- The hollow fist of a boxing robot: it spreads blows from three knuckle ribs into the forearm's frame.
- Datum: elbow axis at mid-arm; x toward the back of the hand, y across, z up the arm, mm.
- Forearm: two cheeks, 2 thick, inner faces at y ±27, back edges at x 18.6, ends at z −131.6. Screw holes at (x, z) = (15.5, −79), (15.5, −107), (−6, −128.5).
- Ribs: 11 wide, at y 0 and ±23.5, lying on the back at x 22 and the end at z −135, with a 6 mm bevel between. Each has three screws: (22, −92.5) square to the back, (19, −132) at 45°, (−19, −135) square to the end.
- Loads: 60 N up the arm on the middle rib; 20 N along x.
- 400 a year; indoors, frequent knocks.

Fifteen screws meet in this part from five directions, which a simple mould could not release. At 400 a year it is filament-printed in ABS, lying on the back of the hand, so that rails and toothed edges need no support.

The skin is 3 mm. Two rails, 7 mm wide and 6.5 mm high, run inside it and go between the cheeks. Rails and corner fill are 53.6 mm across in a gap of 54 mm, which is 0.2 mm of play a side: a filament print can easily come out 0.2 mm over, and without play it would jam. The cheek screws then draw the cheeks in. The rails take these screws, and the outer ribs' screws land in them too. The middle rib gets two low bosses.

Inside the knuckle corner a solid fill with a 24 mm hollow radius carries a blow from the end into the back, and holds the 45° screws.

All pilots are 1.7 mm for 2.2 mm tapping screws. The shell is 76 mm wide, so it covers the cheeks, and narrows to 66 mm at the tip. The side edges have four teeth each.

The part in FreeCAD (millimetres):

```python
"""Fist shell."""

import FreeCAD as App
import Part
from FreeCAD import Vector
from math import sqrt

WRIST = 62
CHEEK_Y = 27
RAIL_Y = CHEEK_Y - 0.2  # outer faces of rails and corner fill: play for a filament print, which the cheek screws close
FIST_X, FIST_Z, FIST_WALL, FIST_TIP, KNUCKLE = 22, 135, 3, -27, 6
FIST_W = 76
FIST_TIP_W = 66
FIST_BLEND = 24
BEVEL_W, BEVEL_H = 5, 1.5
TOOTH_FIRST, TOOTH_PITCH, TOOTH_DEPTH, TEETH = 72, 10, 5, 4
RAIL_W, RAIL_H = 7, 6.5
CHEEK_SCREWS = [(15.5, -79), (15.5, -107), (-6, -128.5)]
RIB_PITCH = 23.5
PILOT, PILOT_DEPTH = 1.7, 6.5
RIB_SCREWS = [((FIST_X, -92.5), 90), ((FIST_X - KNUCKLE / 2, KNUCKLE / 2 - FIST_Z), 135), ((-19, -FIST_Z), 180)]


def contour(*corners):
    """The face inside a closed outline through corners."""
    return Part.Face(Part.makePolygon([*corners, corners[0]]))


def both_sides(*half):
    """The corners of an outline that is symmetric about x = 0, from those of one half."""
    return [*half, *((-x, y) for x, y in reversed(half) if x)]


def across(face, start, end):
    """A face drawn at y = 0, extruded from y = start to y = end."""
    return face.translated(Vector(0, start, 0)).extrude(Vector(0, end - start, 0))


def rib_screw(k, y=0):
    """The place of a rib's screw on the shell's skin; z points out."""
    (x, z), angle = RIB_SCREWS[k]
    return App.Placement(Vector(x, y, z), App.Rotation(Vector(0, 1, 0), angle))


def skin(depth, top=-WRIST - 1, tip=FIST_TIP):
    """The line of the fist's back and knuckles, this deep under the skin."""
    x, z, corner = FIST_X - depth, depth - FIST_Z, KNUCKLE - depth * (2 - sqrt(2))
    return [Vector(x, 0, top), Vector(x, 0, z + corner), Vector(x - corner, 0, z), Vector(tip, 0, z)]


half, root = FIST_W / 2, FIST_W / 2 - TOOTH_DEPTH
profile = contour(
    *skin(0, tip=FIST_TIP + BEVEL_W), Vector(FIST_TIP, 0, BEVEL_H - FIST_Z), *reversed(skin(FIST_WALL))
)
shell = across(profile, -half, half)

edge = [(root - 3, -WRIST), (root, TOOTH_PITCH / 2 - TOOTH_FIRST)]
for k in range(TEETH):
    z = -TOOTH_FIRST - k * TOOTH_PITCH
    edge += [(half, z + 0.5), (half, z - 0.5), (root, z - TOOTH_PITCH / 2)]
edge += [(half, -TOOTH_FIRST - TEETH * TOOTH_PITCH), (half, -FIST_Z)]
back = contour(*[Vector(2 * FIST_TIP, y, z) for y, z in both_sides(*edge)])
shell = shell.common(back.extrude(Vector(-4 * FIST_TIP, 0, 0)))

tapers = []
for s in (1, -1):
    taper = contour(
        Vector(FIST_TIP, s * FIST_TIP_W / 2, -FIST_Z),
        Vector(FIST_X - KNUCKLE, s * half, -FIST_Z),
        Vector(FIST_TIP, s * half, -FIST_Z),
    )
    tapers.append(taper.extrude(Vector(0, 0, FIST_WALL)))
shell = shell.cut(tapers).removeSplitter()

x, z = FIST_X - FIST_WALL - FIST_BLEND, FIST_WALL - FIST_Z + FIST_BLEND
line = skin(FIST_WALL, z, x)
middle = Vector(x + FIST_BLEND / sqrt(2), 0, z - FIST_BLEND / sqrt(2))
blend = Part.Arc(line[-1], middle, line[0]).toShape()
fill = Part.Face(Part.Wire([*Part.makePolygon(line).Edges, blend]))
shell = shell.fuse(across(fill, -RAIL_Y, RAIL_Y)).removeSplitter()

# Rails inside the cheeks and low bosses under the middle rib take the screws
rail = contour(*skin(FIST_WALL, -70, -22), *reversed(skin(FIST_WALL + RAIL_H, -70, -22)))
rails = [across(rail, -RAIL_Y, RAIL_W - RAIL_Y), across(rail, RAIL_Y - RAIL_W, RAIL_Y)]
shell = shell.fuse(rails).removeSplitter()

boss = Part.makeCone(2.5, 6, PILOT_DEPTH - FIST_WALL, Vector(0, 0, 0.5 - PILOT_DEPTH))
shell = shell.fuse([boss.transformed(rib_screw(k).toMatrix()) for k in (0, 2)]).removeSplitter()

pilot = Part.makeCylinder(PILOT / 2, 2 * PILOT_DEPTH, Vector(0, 0, -PILOT_DEPTH))
holes = [pilot.transformed(rib_screw(k, n * RIB_PITCH).toMatrix()) for k in range(3) for n in (-1, 0, 1)]
for x, z in CHEEK_SCREWS:
    for s in (1, -1):
        holes.append(Part.makeCylinder(PILOT / 2, 2 * RAIL_W, Vector(x, s * RAIL_Y - RAIL_W, z), Vector(0, 1, 0)))

result = shell.cut(holes).removeSplitter()
Part.show(result)
```
